Inside a wheelchair's backrest, this part spreads the load of one narrow rear support over a thin metal shell. Datum: the support's centre, on the shell's front face (mm).
- Behind the 5 mm shell lies a bar, 282 x 50, with M4 threads 36 and 112 out, 18.5 up and down. Behind the bar is a steel block with M6 threads 16 out, 7 up and down. Screws come from the front.
- Two 2.7 cables come through the shell 10.5 out and must leave towards both sides.
- Depth available: 5. A flat liner lies in front.
- The shell is flat to 164 out. Its lower edge lies 33 below the datum.
- Load: two armrests, together 207 N m forward about the support.
- 60 a year.

Only 5 mm of depth is free, so strength has to come from the alloy and the spread. The brace is a 5 mm plate of 7075, milled for its grooves and countersinks.

It is 300 mm wide, wider than the bar behind it, and reaches towards the shell's sides, where the armrests' load comes in. The lower edge stays 5 mm above the shell's edge. The top rises to a blunt peak, 85 mm up, so the plate fades out instead of ending in one hard line across the shell.

Eight M4 screws clamp shell and brace to the bar. If their two rows carried the whole moment alone, 207 N m / 37 mm = 5.6 kN, or 1.4 kN a screw. Four M6 go on into the steel block. The whole moment passes through these, and their rows are only 14 mm apart: 207 N m / 14 mm = 14.8 kN, or 7.4 kN a screw. An M6 of class 8.8 has a proof load of 11.6 kN, or about 9.3 kN with a countersunk head, so that class is enough. All heads are countersunk, and the M4 lie 1 mm deep, so the liner stays flat.

Each cable runs outward in a groove 3.5 mm wide and 2.8 deep in the rear face. The grooves lie at the bar's mid-height, where bar and block back the plate.

The model, in CadQuery:

```python
"""Back brace."""

import cadquery as cq

CORE_T = 5
BAR_SCREWS = [(x, y) for x in (-112, -36, 36, 112) for y in (-18.5, 18.5)]
BLOCK_SCREWS, BLOCK_LEAD = [(x, y) for x in (-16, 16) for y in (-7, 7)], (10.5, 0)
BRACE_HALF, BRACE_R, BRACE_PEAK, BAR_SINK = 150, 28, (30, 85), 1  # the plate inside the back that spreads the support's moment
CLEAR = {3: 3.4, 4: 4.5, 5: 5.5, 6: 6.6, 8: 9}  # ISO 273 medium


def countersunk(body, points, m, sink=0):
    """Clearance holes through the plate, countersunk at its top for ISO 10642 heads that lie sink under the face."""
    top = body.faces(">Z").workplane(origin=(0, 0, CORE_T))
    return top.pushPoints(points).cskHole(CLEAR[m], 2 * (1.12 * m + 0.1 + sink), 90)


SIDES = (1, -1)

half = [(BRACE_HALF, -BRACE_R, 12), (BRACE_HALF, BRACE_R, 20), (*BRACE_PEAK, 30)]
corners = [(x, y) for x, y, r in half] + [(-x, y) for x, y, r in half[::-1]]
brace = cq.Workplane("XY").polyline(corners).close().extrude(CORE_T)
for x, y, r in half:
    brace = brace.edges("|Z").filter(lambda e: abs(e.Center().y - y) < 0.01).fillet(r)

# the cables' grooves lie where the support's moment bends it least
start, end = BLOCK_LEAD[0] - 0.5, BRACE_HALF + 5
grooves = (
    cq.Workplane("XY")
    .pushPoints([(s * (start + end) / 2, 0) for s in SIDES])
    .slot2D(end - start + 3.5, 3.5)
    .extrude(2.8)
)
brace = brace.cut(grooves)

brace = countersunk(brace, BAR_SCREWS, 4, sink=BAR_SINK)
brace = countersunk(brace, BLOCK_SCREWS, 6)

result = brace
```
